Design the outer band, end and both sides, of the tall housing that covers a vehicle's controls. One each, 24 a year. Datum: end face y = 0 inward, middle x = 0, deck underside z = 0.

Outside it is 1200 wide, with 90 mm corner radii to match the vehicle. A roof is welded inside it. From the end, the roof's top line runs from z = 388 up at 15° to 460 at y = 270, level to 330, down to 245, and level to 480, where an apron turns down to z = 120.

The frame has M4 threads at x = 0 and ±420, z = 50 behind the end, and in both sides at y = 295 and 440, z = 20. Its sides stand 2 mm clear of the band's inside, and slotted shims go in there from below, astride the screws. A fitter works on a control panel about 1000 wide that stands 225 behind the end face. A flat lid, 940 × 310, centred at z = 222, closes that way; its M5 screws are at x = 0 and ±458, 143 above and below its middle.

The band is one strip of 2 mm DC01 that goes round three sides, so the visible corners have no seam. It is laser cut flat with all its holes, brushed, and rolled to the 90 mm corners. Then it is welded to the roof, dressed and powder coated.

The upper edge follows the roof's line exactly, which makes one continuous corner seam to weld.

In the end face I cut an opening 892 × 262 with 12 mm corners. The lid laps it by 24 mm all round, and that rim has room for the screws. Sheet this thin holds no useful M5 thread, so there are six 6.4 mm holes for press-in nuts.

The holes to the frame are 5 mm for M4 screws, so the housing can be set straight on a welded frame. The lower rim and the opening's edges are broken by 0.3 mm for hands; the edges to be welded stay square.

The model, in CadQuery:

```python
"""Tower wall."""

import math
import cadquery as cq

SKIN = 2
CLINCH = {4: (5.4, 7.9, 2), 5: (6.4, 8.7, 2)}  # self-clinching nuts: hole, body, height
COVER_HOLE = 5
EDGE_BREAK = 0.3  # cut edges that a hand meets are broken so far; blanks too large or heavy for the tumbler are brushed
FAR = 1130  # face of the tall end
DECK_W = 1200
CORNER_R = 90
DECK_L = 1300  # between the housings
HOOD_H = 245
SLOPE = 15
TOWER_DEPTH, TOWER_BOX, TOWER_FLAT, TOWER_H = FAR - DECK_L / 2, 330, 60, 460
APRON_Z = 120
FACE_SCREW_X, FACE_SCREW_Z = (-420, 0, 420), 50
SIDE_SCREW_Y, SIDE_SCREW_Z = (690, 835), 20  # from the middle of the deck
LID_W, LID_H, LID_Z, LID_LAP = 940, 310, 222, 24
LID_SCREWS = [(x, z) for x in (-458, 0, 458) for z in (-143, 143)]
BOTH = (-1, 1)


def rise(run):
    return run * math.tan(math.radians(SLOPE))


TOWER_EAVE = TOWER_H - rise(TOWER_BOX - TOWER_FLAT - SKIN)
TOWER_PROFILE = [(SKIN, TOWER_EAVE), (TOWER_BOX - TOWER_FLAT, TOWER_H), (TOWER_BOX, TOWER_H), (TOWER_BOX, HOOD_H), (TOWER_DEPTH, HOOD_H)]


def housing_form(profile):
    """The solid shape of a housing under its roof line."""
    depth = profile[-1][0]
    form = (
        cq.Workplane("YZ")
        .polyline([(0, 0), (depth, 0), *profile[::-1], (0, profile[0][1])])
        .close()
        .extrude(DECK_W / 2, both=True)
    )
    for before, corner in zip(profile, profile[1:]):
        hollow = corner[1] < before[1]
        form = form.edges(cq.selectors.NearestToPointSelector((0, *corner))).fillet(SKIN if hollow else 2 * SKIN)
    plan = (
        cq.Workplane("XY")
        .box(DECK_W, depth + SKIN, TOWER_H + SKIN, centered=(True, False, False))
        .edges("|Z and <Y")
        .fillet(CORNER_R)
    )
    return form.intersect(plan)


def housing_wall(profile):
    """The band round the end and the sides, rolled at its corners."""
    depth = profile[-1][0]
    skin = [f for f in housing_form(profile).faces().vals() if abs(f.normalAt().z) < 0.01 and f.normalAt().y < 0.01]
    first, *others = [f.thicken(-SKIN) for f in skin]
    face_holes = (
        cq.Workplane("XZ")
        .pushPoints([(x, FACE_SCREW_Z) for x in FACE_SCREW_X])
        .circle(COVER_HOLE / 2)
        .extrude(-2 * SKIN)
    )
    side_holes = (
        cq.Workplane("YZ")
        .pushPoints([(depth + DECK_L / 2 - y, SIDE_SCREW_Z) for y in SIDE_SCREW_Y])
        .circle(COVER_HOLE / 2)
        .extrude(DECK_W / 2 + SKIN, both=True)
    )
    return cq.Workplane(obj=first.fuse(*others).clean()).cut(face_holes).cut(side_holes)


def break_wall_edges(wall, profile, size):
    """Breaks the lower rim of a housing's open wall, its service opening and its ends below the apron; the other edges are welded to the roof and dressed."""
    depth = profile[-1][0]
    half_w, half_h = LID_W / 2 - LID_LAP, LID_H / 2 - LID_LAP
    opening = cq.selectors.BoxSelector(
        (-half_w - 1, -1, LID_Z - half_h - 1), (half_w + 1, SKIN + 1, LID_Z + half_h + 1)
    )
    corners = (
        cq.Workplane("XY")
        .pushPoints([(side * (DECK_W / 2 - inset), depth) for side in BOTH for inset in (0, SKIN)])
        .polygon(4, 2 * size)
        .extrude(APRON_Z)
    )
    return (
        wall.faces("<Z").edges("not >Y").chamfer(size)
        .edges(opening).edges("not |Y").chamfer(size)
        .cut(corners)
    )


edge = EDGE_BREAK

# service opening
opening = (
    cq.Workplane("XZ", origin=(0, 0, LID_Z))
    .rect(LID_W - 2 * LID_LAP, LID_H - 2 * LID_LAP)
    .extrude(-SKIN)
    .edges("|Y")
    .fillet(12)
)
lid_holes = (
    cq.Workplane("XZ", origin=(0, 0, LID_Z))
    .pushPoints(LID_SCREWS)
    .circle(CLINCH[5][0] / 2)
    .extrude(-SKIN)
)

wall = housing_wall(TOWER_PROFILE).cut(opening).cut(lid_holes)
result = break_wall_edges(wall, TOWER_PROFILE, edge)
```
